Design the sloping rear panel of a robot's welded steel hull. Heights are from the ground and x runs forward. The panel starts at the top plate's edge (x -299, height 341), reaches the hull's back plane at x -444, height 244, and ends just above a back panel whose upper edge is at 200. The side walls are 418 mm apart.

A hatch 260 mm wide and 129 mm long lies flush in the slope, its upper edge 34 mm down from the top. Its two hinges have M3 screws at 103.5 and 122.5 mm each side of the centreline, 24.5 mm down the slope. The back panel's hinges have theirs at 143.5 and 162.5 mm, height 209.5. Backing plates hold the threads. A sensor lead passes on the centreline at height 231, in a seal for a 6 mm hole. It stands in the rain. Forty are needed a year.

Two faces meet here, and a welded seam between them would lie where rain runs off the slope. One sheet with a single 56 degree fold avoids that seam. It is 2 mm S235, laser-cut, bent to a 2 mm inside radius, and powder-coated with the hull.

The slope is 174 mm long, and below the fold a 43 mm flange takes the back panel's hinges. It stops at height 201, 1 mm clear of that panel.

The hatch cut-out is 262 × 131 mm, so the hatch has 1 mm all round. Its lower edge and the lead's hole both stay about 8 mm from the start of the bend, so folding doesn't pull them out of shape. The eight hinge holes are 3.4 mm, plain clearance for M3, because the threads are in the plates behind.

CAD program (build123d, mm):

```python
"""Hull slope."""

import math
from build123d import *

HULL_W = 424
HULL_T = 3
PANEL_T = 2
HULL_BACK = -444
HULL_TOP = 341
SLOPE_HEAD_X, SLOPE_FOOT_Z = -299, 244
HULL_IN = HULL_W / 2 - HULL_T
BACK_PANEL_TOP = 200
LEDGE_Z = 223
HATCH_FROM = 34
HATCH_TO = 163
HATCH_W = 260
HATCH_HINGE_Y, PANEL_HINGE_Y = 113, 153
HINGE_HOLE = 9.5
SLOPE_ANGLE = math.degrees(math.atan2(HULL_TOP - SLOPE_FOOT_Z, SLOPE_HEAD_X - HULL_BACK))
SLOPE = Plane((SLOPE_HEAD_X, 0, HULL_TOP), (0, 1, 0), Vector(0, 0, 1).rotate(Axis.Y, -SLOPE_ANGLE))  # x across, y down the slope
CLEAR = {3: 3.4, 4: 4.5, 5: 5.5, 6: 6.6, 8: 9, 10: 11, 12: 13.5}
LEAD_HOLE = 6  # takes the rubber seal of a 3 mm lead
DOWN = (Align.CENTER, Align.CENTER, Align.MAX)


def side_plane(y=0):
    """Sketches in x and z; its normal is -y."""
    return Plane.XZ.offset(-y)


def end_plane(x=0):
    """Sketches in y and z; its normal is +x."""
    return Plane.YZ.offset(x)


def outline(*corners, radius=0):
    """A flat face through corners (u, v), or (u, v, radius) where a corner has a radius of its own."""
    points, path = [Vector(*c[:2]) for c in corners], []
    for k, corner in enumerate(corners):
        p, r = points[k], corner[2] if len(corner) > 2 else radius
        a, b = (points[k - 1] - p).normalized(), (points[(k + 1) % len(points)] - p).normalized()
        half = math.radians(a.get_angle(b)) / 2
        path.append((p + a * (r / math.tan(half)), p + (a + b).normalized() * (r / math.sin(half) - r), p + b * (r / math.tan(half))) if r else (p,))
    edges = []
    for this, following in zip(path, path[1:] + path[:1]):
        if len(this) == 3:
            edges.append(Edge.make_three_point_arc(*this))
        if (following[0] - this[-1]).length > 1e-6:
            edges.append(Edge.make_line(this[-1], following[0]))
    face = Face(Wire(edges))
    return face if face.normal_at().Z > 0 else -face


def folded(path, t, radius=None):
    """Section of a bent strip: one face follows the path, the metal lies to its left; the inside radius is one thickness unless given."""
    points, inside, outside = [Vector(*p) for p in path], radius or t, (radius or t) + t
    normals = [Vector(0, 0, 1).cross((b - a).normalized()) for a, b in zip(points, points[1:])]
    near, far = [tuple(path[0])], [tuple(points[0] + normals[0] * t)[:2]]
    for p, m, n in zip(points[1:], normals, normals[1:]):
        left = m.cross(n).Z > 0
        near.append((p.X, p.Y, outside if left else inside))
        far.append((*tuple(p + (m + n) * (t / (1 + m.dot(n))))[:2], inside if left else outside))
    return outline(*near, tuple(path[-1]), tuple(points[-1] + normals[-1] * t)[:2], *far[::-1])


def holes(plane, points, d, depth=None, sink=None, bore=None):
    """Holes into the piece from that plane: plain, countersunk to a diameter, or counterbored (diameter, depth)."""
    with Locations(plane), Locations(*points):
        if sink:
            CounterSinkHole(d / 2, sink / 2, depth, 90)
        elif bore:
            CounterBoreHole(d / 2, bore[0] / 2, bore[1], depth)
        elif depth:
            Cylinder(d / 2, depth, align=DOWN, mode=Mode.SUBTRACT)
        else:
            Hole(d / 2)


def hinge_holes(y, v):
    return [(way * y + u, v) for way in (-1, 1) for u in (-HINGE_HOLE, HINGE_HOLE)]


with BuildPart() as slope:
    with BuildSketch(side_plane()):
        add(folded([(SLOPE_HEAD_X, HULL_TOP), (HULL_BACK, SLOPE_FOOT_Z), (HULL_BACK, BACK_PANEL_TOP + 1)], PANEL_T))
    extrude(amount=HULL_IN, both=True)
    with BuildSketch(SLOPE):
        with Locations((0, (HATCH_FROM + HATCH_TO) / 2)):
            RectangleRounded(HATCH_W + 2, HATCH_TO - HATCH_FROM + 2, 4)
    extrude(amount=-PANEL_T, mode=Mode.SUBTRACT)
    holes(SLOPE, hinge_holes(HATCH_HINGE_Y, HATCH_FROM - HINGE_HOLE), CLEAR[3], PANEL_T)
    holes(end_plane(HULL_BACK + PANEL_T), hinge_holes(PANEL_HINGE_Y, BACK_PANEL_TOP + HINGE_HOLE), CLEAR[3], PANEL_T)
    holes(end_plane(HULL_BACK + PANEL_T), [(0, LEDGE_Z + 8)], LEAD_HOLE, PANEL_T)  # lead of the ranging sensor

result = slope.part
```
